A 9 mm wide HTD 5M belt from a 22-tooth motor pulley drives an actuator's screw through this piece, which must slow 380 rpm to 300. The datum is the bearings' rear face on the screw's axis, where the inner ring is 17 mm across and the seal round it lies 0.5 mm back, out to 23 mm. The belt runs from 6 to 15 mm behind it. A fixed ring with a 24 mm bore covers the first 3.5 mm, and the pocket round the pulley is 50 mm wide. The journal is 12 mm, with a 4 x 4 x 10 mm key standing 1.5 mm proud and an M12 x 1 locknut whose preload must reach the inner rings. The motor gives 1.8 N m in a stall. The belt has to slip on from the rear. Quantity: 400 a year.

22 x 380/300 gives 28 teeth. They are 11 mm wide, which leaves the belt 0.5 mm at the flange and 1.5 mm at the open side, and measure 43.4 mm over the tips.

A single flange, 47 mm across and 1 mm thick, stands on the bearing side. The rear stays open for the belt. The flange clears the fixed ring by 1 mm and the pocket by 1.5 mm.

From it a 19 mm nose reaches through the ring to the inner race, so the locknut's preload passes straight through the pulley. The nose overhangs the race by 1 mm all round, and clears the seal there by 0.5 mm. That clamping, and the key, are why it is steel. In a stall the belt brings 1.8 x 28/22 = 2.29 N m to this pulley, and the key carries 2.29 / 0.006 = 382 N. The keyway is broached through the whole length, 1.8 mm deep. The blank is turned, the teeth are milled, and the piece is blackened.

The model, in CadQuery:

```python
"""Screw pulley. The locknut clamps it, and through its nose the bearings' inner rings, against the screw's shoulder.

z = 0 is the flange's belt side and z points to the rear; the bearings' rear face is at z = -5.5.
Sizes that end in _X are stations along the screw, counted forward from the actuator's rear face.
"""

import math
import cadquery as cq

SMALL_EDGE = 0.3
BELT_PITCH = 5
SCREW_TEETH = 28
BELT_X = 49
BELT_W = 9
PITCH_LINE = 0.57
BELT_PLAY = 0.5
TEETH_W, GROOVE_R, GROOVE_DEPTH, TOOTH_TIP_R = 11, 1.6, 2.2, 0.45
SCREW_FLANGE_D, SCREW_FLANGE_T, PULLEY_NOSE_D = 47, 1, 19
KEY_W = 4
KEY_WAY = 1.8
SCREW_PULLEY_X = BELT_X + BELT_W + BELT_PLAY
BEARING_BORE = 12
BEARING_W = 8
LIP_X = 80
BEARING_X = LIP_X - 2 * BEARING_W
PULLEY_BACK = BEARING_X - SCREW_PULLEY_X


def pulley_radius(teeth):
    return BELT_PITCH * teeth / (2 * math.pi) - PITCH_LINE


def pulley_teeth(count, width):
    radius = pulley_radius(count)
    grooves = (
        cq.Workplane("XY")
        .polarArray(radius - GROOVE_DEPTH + GROOVE_R, 0, 360, count)
        .circle(GROOVE_R)
        .extrude(width)
    )
    return cq.Workplane("XY").circle(radius).extrude(width).cut(grooves).edges("|Z").fillet(TOOTH_TIP_R)


flange = (
    cq.Workplane("XY")
    .circle(SCREW_FLANGE_D / 2)
    .extrude(-SCREW_FLANGE_T)
    .faces(">Z")
    .edges()
    .chamfer(SMALL_EDGE)
)
nose = cq.Workplane("XY").circle(PULLEY_NOSE_D / 2).extrude(-PULLEY_BACK)
key_way = cq.Workplane("XY", origin=(0, 0, -PULLEY_BACK)).box(
    BEARING_BORE / 2 + KEY_WAY, KEY_W, PULLEY_BACK + TEETH_W, centered=(False, True, False)
)

pulley = (
    pulley_teeth(SCREW_TEETH, TEETH_W)
    .union(flange)
    .union(nose)
    .faces(">Z")
    .workplane(origin=(0, 0, TEETH_W))
    .hole(BEARING_BORE)
)
pulley = pulley.faces("<Z").edges().chamfer(SMALL_EDGE)
pulley = (
    pulley.faces(">Z")
    .edges(cq.selectors.NearestToPointSelector((0, 0, TEETH_W)))
    .chamfer(SMALL_EDGE)
)

result = pulley.cut(key_way)
```
